Little fingertip of a prosthetic hand: design the soft gripping side. It must hold a pen or a glass, push with at least 4 N at its end, and stay on when rubbed or pulled.

The metal half is fixed. Datum is the joint axis; x to the tip, z toward the palm.
- Its bed rises through (7, −3.3), (13, −2.1), (19, −0.3), (25, 2.1) and (30, 4.7).
- Its flanks, which you should meet flush, are 11.7, 11.1, 10.4, 9.8 and 9.1 mm apart there.
- A keel 2 mm wide stands 3.2 mm above the bed.
- A root block 7.5 mm wide reaches x = 13. Its top slopes from z = 2.8 at x = 7.5 down to the bed. On it stands a lever 2.8 mm wide, whose upper edge runs through (4.2, 7.9), (9.5, 5.7) and (14, 1.6).
- Up to x = 6.5 the root is only 10 mm wide and, without the lever, at most 9.5 mm high, from z = −4.8 to 4.7. Its back and flanks are free. Above the bed it runs on, as wide, to x = 7.5, where it reaches z = 5.4.

Stay within 40 mm of the axis, so the fist can close. Keep the pad beyond x = 4.2 and, on the palm side, below the line from (4.2, 3) to (13, 9.5): the finger's first segment and its links need that room as the joint bends. 1,000 a year.

Grip on glass and a soft touch call for silicone, pressed in a mould around the shape of the metal half.

The pad continues the metal's flanks and ends at x = 36, which is at most 37.2 mm from the joint's axis. Its palm side rises from z = 7.7 near the root to 11.5 at x = 30, so the end turns toward the thumb. Over the bed it is 7 to 10 mm deep, less where block and keel stand inside, so it can mould itself round an object.

Adhesive alone would peel at the edges, so the shape holds too. A groove fits over the keel and takes side rubbing. At the root a collar about 2 mm wide runs from the pad round the metal's flanks and back, which keeps that end from lifting. Toward the palm it is open, since root and lever stand there. The collar's outer edges are rounded to 0.8 mm, because a sharp lip would catch and start to peel.

The model, in build123d:

```python
"""Short finger pad."""

import cmath
import math
from bisect import bisect
from itertools import accumulate
from build123d import *

LIP_R = 0.8
TIP_PIN = 3.3 + 5.8j
EYE = 2.3
LUG_Y = 1.4
TIP_CHEEK_Y = 3.75
PAD_COLLAR = 6.5
SHORT_TIP = ((3.5, -6.3, 6.3, -6.2, 7.4), (7, -6.7, 6.7, -6.2, 7.7), (13, -6.2, 6.2, -5, 7.8), (19, -5.7, 5.7, -3.2, 8.4), (25, -5.3, 5.3, -0.8, 10.2), (30, -4.8, 4.8, 1.8, 11.5)), 36, 2.3
SUB = Mode.SUBTRACT


def radial(length, degrees):
    return cmath.rect(length, math.radians(degrees))


def xy(p):
    return p.real, p.imag


def filled(edges, plane):
    face = Face(Wire(edges))
    return plane * (face if face.normal_at().Z > 0 else -face)


def outline(corners, plane=Plane.XY):
    """A polygon of corners (x, y) or (x, y, radius)."""
    points, turns, edges = [complex(*c[:2]) for c in corners], [], []
    for k, (p, corner) in enumerate(zip(points, corners)):
        if len(corner) == 2:
            turns.append((p, None, p))
            continue
        back, on = ((q - p) / abs(q - p) for q in (points[k - 1], points[(k + 1) % len(points)]))
        half = abs(cmath.phase(on / back)) / 2
        leg, sag = corner[2] / math.tan(half), corner[2] / math.sin(half) - corner[2]
        turns.append((p + back * leg, p + (back + on) / abs(back + on) * sag, p + on * leg))
    for (a, mid, b), following in zip(turns, turns[1:] + turns[:1]):
        if mid is not None:
            edges.append(Edge.make_three_point_arc(xy(a), xy(mid), xy(b)))
        if abs(following[0] - b) > 1e-6:
            edges.append(Edge.make_line(xy(b), xy(following[0])))
    return filled(edges, plane)


def curved(curve, corners, plane=Plane.XY):
    """A spline, closed by straight lines through the corners."""
    path = [curve[-1], *corners, curve[0]]
    return filled([Edge.make_spline([Vector(*p) for p in curve]), *(Edge.make_line(a, b) for a, b in zip(path, path[1:]))], plane)


def belt(circles, plane=Plane.XY):
    """The outline that a belt takes anticlockwise round circles (centre, radius); a negative radius is a hollow."""
    spans, edges = [], []
    for (a, ra), (b, rb) in zip(circles, [*circles[1:], circles[0]]):
        out = (b - a) / abs(b - a) * cmath.exp(-1j * math.acos((ra - rb) / abs(b - a)))
        spans.append((a + out * ra, b + out * rb))
    for k, (centre, r) in enumerate(circles):
        start, end = spans[k - 1][1], spans[k][0]
        sweep_angle = cmath.phase((end - centre) / (start - centre)) % math.copysign(math.tau, r)
        edges.append(Edge.make_three_point_arc(xy(start), xy(centre + (start - centre) * cmath.exp(0.5j * sweep_angle)), xy(end)))
        edges.append(Edge.make_line(*map(xy, spans[k])))
    return filled(edges, plane)


def oblong(x0, x1, y0, y1, plane=Plane.XY, radius=0):
    return outline([(*p, radius) if radius else p for p in ((x0, y0), (x1, y0), (x1, y1), (x0, y1))], plane)


def side(y=0):
    """The plane of X and Z at y; it faces -Y."""
    return Plane.XZ.offset(-y)


def station(x):
    return Plane.YZ.offset(x)


def evenly(rows, count):
    """Rows at even steps, on curves that pass through the given ones and never overshoot them."""
    steps = [math.hypot(b[0] - a[0], max(abs(v - u) for u, v in zip(a[1:5], b[1:5]))) for a, b in zip(rows, rows[1:])]
    rates = [[(v - u) / h for u, v in zip(a, b)] for a, b, h in zip(rows, rows[1:], steps)]
    slopes = [rates[0], *([2 * p * q / (p + q) if p * q > 0 else 0 for p, q in zip(a, b)] for a, b in zip(rates, rates[1:])), rates[-1]]
    out = []
    for i in range(count):
        s, k = i * sum(steps) / (count - 1), 0
        while k < len(steps) - 1 and s > steps[k]:
            s, k = s - steps[k], k + 1
        t, h = s / steps[k], steps[k]
        weights = (1 + 2 * t) * (1 - t) ** 2, t * t * (3 - 2 * t), t * (1 - t) ** 2 * h, t * t * (t - 1) * h
        out.append([sum(w * v for w, v in zip(weights, values)) for values in zip(rows[k], rows[k + 1], slopes[k], slopes[k + 1])])
    return out


def on_row(row, degrees, draft):
    """A point of a row's section, whose flanks lean in from the widest line by the draft."""
    x, y0, y1, z0, z1, above, below, mid, hollow = row
    c, s = xy(radial(1, degrees))
    high, power = (z1 - mid, above) if s > 0 else (z0 - mid, below)
    rise = abs(s) ** (2 / power)
    y = (y0 + y1) / 2 + ((y1 - y0) / 2 - math.tan(math.radians(draft)) * abs(high) * rise) * math.copysign(abs(c) ** (2 / power), c)
    return Vector(x, y, mid + rise * (high - (s > 0) * hollow * math.exp(-(((y - 5) / 17) ** 2))))


def spaced(points, shares):
    """Points at these shares of a polyline's length."""
    run = [0, *accumulate((b - a).length for a, b in zip(points, points[1:]))]
    spots = [(min(bisect(run, run[-1] * share), len(run) - 1) - 1, run[-1] * share) for share in shares]
    return [points[i] + (points[i + 1] - points[i]) * ((s - run[i]) / (run[i + 1] - run[i])) for i, s in spots]


def inset(rows, wall):
    near = [(rows[max(k - 1, 0)], rows[min(k + 1, len(rows) - 1)]) for k in range(len(rows))]
    return [(r[0], *(r[i] + wall * math.hypot(1, (b[i] - a[i]) / (b[0] - a[0])) * (1 if i % 2 else -1) for i in range(1, 5)), *r[5:]) for r, (a, b) in zip(rows, near)]


def plain(rows, fullness):
    return [(*r[:5], fullness, fullness, (r[3] + r[4]) / 2, 0) for r in rows]


def domed(shape, fullness, wall=0):
    """Rows of (rows, end of the dome, rise of the dome's centre line)."""
    rows, end, rise = shape
    rows = inset(rows, wall)
    x, y0, y1, z0, z1 = rows[-1]
    for degrees in (20, 38, 54, 68, 78, 85):
        size, share = xy(radial(1, degrees))
        mid, half = (z0 + z1) / 2 + rise * share, (z1 - z0) / 2 * size
        rows.append((x + (end - wall - x) * share, y0 * size, y1 * size, mid - half, mid + half))
    return plain(rows, fullness)


def sculpted(rows, count=24, around=20, draft=0, seam=-50):
    """A smooth solid along X through the rows."""
    wires = []
    for row in evenly(rows, count):
        points = spaced([on_row(row, seam + k, draft) for k in range(361)], [k / around for k in range(around)])
        wires.append(Wire([Edge.make_spline(points, periodic=True, parameters=list(range(around + 1)))]))
    return Solid.make_loft(wires)


def tip_seam(shape, lift=0):
    """The line between metal back and pad, seen from the side."""
    rows, end, rise = shape
    return [(x, z + lift) for x, z in ((0, -3.2), *((r[0], r[3] + 2.9) for r in rows[1:]), (end + 1.5, (rows[-1][3] + rows[-1][4]) / 2 + rise + 0.6))]


def tip_metal_zone(shape):
    """Back, keel and root block: all of the fingertip that isn't pad."""
    end = shape[1]
    with BuildPart() as part:
        extrude(curved(tip_seam(shape), [(end + 1.5, -12), (0, -12)], side()), 10, both=True)
        keel = tip_seam(shape, 3.2)[:-1]
        extrude(curved(keel, [(keel[-1][0], -10), (0, -10)], side()), 1, both=True)
        extrude(outline([(0, -8), (13, -8), (13, -2), (7.5, 2.8, 2), (0, 2.8)], side()), TIP_CHEEK_Y, both=True)
        # The pad's root is a collar round flanks and back
        extrude(oblong(-12, 12, -14, 14, station(PAD_COLLAR)), -10, mode=SUB)
        extrude(tip_root(0), 7.5)
        extrude(tip_lever(), LUG_Y, both=True)
    return part.part


def tip_root(x):
    return outline([(-5, -4.8, 3), (5, -4.8, 3), (5, 5.9, 4.9), (-5, 5.9, 4.9)], station(x))


def tip_lever():
    return belt([(TIP_PIN, EYE), (5.5 + 1j, 2), (13 + 0.5j, 1.5), (8.5 + 4j, 2)], side())


def tip_skin(shape):
    with BuildPart() as part:
        add(sculpted(domed(shape, 2.4), 34, 16, seam=-90))
        extrude(outline([(0, -10), (4.2, -10), (4.2, 3, 4), (13, 9.5), (0, 12)], side()), 10, both=True, mode=SUB)
    return part.part


shape = SHORT_TIP

with BuildPart() as part:
    add(tip_skin(shape))
    fillet([edge for edge in part.edges().filter_by(GeomType.BSPLINE) if edge.bounding_box().max.X < 2 * PAD_COLLAR], LIP_R)
    add(tip_metal_zone(shape), mode=SUB)

result = part.part
```
